- Needed: 150 a year, for the belt drive of a wafer turntable
- Job: holds the motor at an adjustable distance from the spindle, and leads away its 6 W
- Datum: spindle axis, x toward the motor; heights from the plane of the housing's foot (mm)
- Housing above: foot 40 across, spigot 28 × 3, three M3 threads on a 33.5 circle at 15°, 135° and 255°
- Spindle: runs down through the bracket, which goes on over its nut, 18 across; its bearing's outer ring, 24 across, slides in the spigot, flush with the end
- Two posts end in the same plane at (100,±27), with M4 threads
- Motor, shaft down, 85 from the spindle ±2: 42.3 square, pilot 22 × 2, M3 threads 4.5 deep on a 31 square, shaft 20 long
- Belt: middle at -23.5, pull 50 N; the shaft may bear 0.56 N m at the motor's face
- Index disc: 56 across, top at -12
- Its slotted sensor hangs at x=36 on two M3, 19 apart across x; its 6×10 plug socket points up
- A belt guard screws to the sides

The belt's height decides the shape. With the motor standing on the foot's plane, the belt would run 23.5 from its face, beyond the 20 mm shaft. The motor is therefore sunk 14.5, which leaves 9 and loads the shaft with 50 × 0.009 = 0.45 N m.

That takes a plate with two thicknesses: 6 over the index disc, and 18 from x=56 on. The motor's seat is milled into the thick end and leaves a floor of 3.5. It is 44 wide and open at the end, so the motor can slide. Slots for pilot and screws allow 2 either way to tension the belt.

The 10 mm walls beside the seat take the post screws. A 28 mm recess, 3.6 deep, centres the bracket on the spigot without touching its end.

Milled 6061 keeps the seats of housing and motor in one set-up and conducts the heat. A bent sheet would need a second piece for the sunk seat. The edges are tapped M3 for the guard.

The model, in OpenSCAD:

```openscad
// Motor bracket. Ties the motor to the spindle housing, with its face close over the belt; slots tension the belt
// The model's z = 0 is the thin end's underside, 6 below the plane of the housing's foot.
// Constants that end in _Z count from a plane 71 above the foot's.

$fn = 96;
eps = 0.01;

// M3 and M4 screws
PITCH_3 = 0.5;
CLEAR_3 = 3.4;
CLEAR_4 = 4.5;
TAP_DEPTH_3 = 7.5;  // blind holes

BASE_T = 19;
DECK_T = 12;
DECK_Z = -BASE_T - DECK_T;
LOWER_Z = -74;
SPACER_H = 3;
NUT_H = 5;
SPACER_Z = LOWER_Z - SPACER_H;
TAIL_Z = SPACER_Z - NUT_H - 1;
SPIGOT_D = 28;
FOOT_PCD = 33.5;
PORT_TURN = -45;
BELT_OVERHANG = 9;
CENTRES = 85;
PULLEY_W = 7;
PULLEY_HUB_H = 7;
DISC_T = 1;
DISC_Z = TAIL_Z - DISC_T;
PULLEY_Z = DISC_Z - PULLEY_HUB_H - PULLEY_W;
MOTOR_HOLES = 31;
MOTOR_PILOT = 22;
BRACKET_BACK = -32;
BRACKET_END = 108;
BRACKET_W = 64;
BRACKET_T = 6;
BRACKET_R = 2;
BRACKET_BORE = 20.5;
TENSION = 2;
POSTS = [[100, -27], [100, 27]];
POST_L = 40;
PILOT_PLAY = 0.2;   // across the motor's pilot
SPIGOT_PLAY = 0.6;  // under the housing's spigot and the ring that slides in it
BRACKET_TOP_Z = DECK_Z - POST_L;
BRACKET_Z = BRACKET_TOP_Z - BRACKET_T;
// the bracket's thick end, in which the motor is sunk toward the belt
CRADLE_X = 56;
CRADLE_FLOOR = 3.5;
MOTOR_SEAT_W = 44;
MOTOR_SEAT_R = 5.5;
MOTOR_SEAT_X = CENTRES - TENSION - MOTOR_SEAT_W / 2;
MOTOR_Z = PULLEY_Z + PULLEY_W / 2 + BELT_OVERHANG;
CRADLE_Z = MOTOR_Z - CRADLE_FLOOR;
SPIGOT_DEPTH = BRACKET_TOP_Z - LOWER_Z + SPIGOT_PLAY;
INDEX_X = 36;
INDEX_HOLES = 19;
INDEX_SOCKET = [6, 10];
SOCKET_PLAY = 1;
GUARD_SCREWS_X = [-20, 56];

module bored(d, depth) {
    translate([0, 0, -depth])
        cylinder(d = d, h = depth + eps);
}

module drilled(d, depth) {
    rotate_extrude()
        polygon([[0, eps], [0, -depth - 0.3 * d], [d / 2, -depth], [d / 2, eps]]);
}

module tapped(d, pitch, depth) {
    drilled(d - pitch, depth + 3 * pitch);
    bored(d, depth);
}

module bolt_circle(pcd) {
    for (angle = [60, 180, 300])
        rotate(angle) translate([pcd / 2, 0]) children();
}

// A rectangle between its edges.
module span(x0, x1, y0, y1, r = 0) {
    offset(r = r) offset(delta = -r)
        translate([x0, y0]) square([x1 - x0, y1 - y0]);
}

// A slot along x, by the distance between its end centres.
module slot(centres, d) {
    hull()
        for (side = [-1, 1])
            translate([side * centres / 2, 0]) circle(d = d);
}

module guard_screws(y, z) {
    for (side = [1, -1], x = GUARD_SCREWS_X)
        translate([x, side * y, z]) rotate([-side * 90, 0, 0]) children();
}

module bracket_profile() {
    difference() {
        span(BRACKET_BACK, BRACKET_END, -BRACKET_W / 2, BRACKET_W / 2, BRACKET_R);
        circle(d = BRACKET_BORE);
        rotate(PORT_TURN) bolt_circle(FOOT_PCD) circle(d = CLEAR_3);
        for (post = POSTS)
            translate(post) circle(d = CLEAR_4);
        translate([CENTRES, 0]) {
            slot(2 * TENSION, MOTOR_PILOT + PILOT_PLAY);
            for (x = [-1, 1], y = [-1, 1])
                translate([x, y] * MOTOR_HOLES / 2) slot(2 * TENSION, CLEAR_3);
        }
        translate([INDEX_X, 0]) {
            socket = INDEX_SOCKET / 2 + [SOCKET_PLAY, SOCKET_PLAY];
            span(-socket[0], socket[0], -socket[1], socket[1], BRACKET_R);
            for (side = [-1, 1])
                translate([0, side * INDEX_HOLES / 2]) circle(d = 3);
        }
    }
}

module bracket() {
    cradle_bottom = CRADLE_Z - BRACKET_Z;
    seat_floor = MOTOR_Z - BRACKET_Z;

    difference() {
        translate([0, 0, cradle_bottom])
            linear_extrude(BRACKET_T - cradle_bottom) bracket_profile();

        // room for index disc and sensor
        translate([0, 0, cradle_bottom - eps])
            linear_extrude(-cradle_bottom + eps)
                span(BRACKET_BACK - 1, CRADLE_X, -BRACKET_W / 2 - 1, BRACKET_W / 2 + 1);

        // the motor's seat, open at the end
        translate([0, 0, seat_floor])
            linear_extrude(BRACKET_T - seat_floor + eps)
                span(MOTOR_SEAT_X, BRACKET_END + 2 * MOTOR_SEAT_R,
                     -MOTOR_SEAT_W / 2, MOTOR_SEAT_W / 2, MOTOR_SEAT_R);

        // takes the housing's spigot
        translate([0, 0, BRACKET_T]) bored(SPIGOT_D, SPIGOT_DEPTH);

        guard_screws(BRACKET_W / 2, BRACKET_T / 2) tapped(3, PITCH_3, TAP_DEPTH_3);
    }
}

bracket();
```
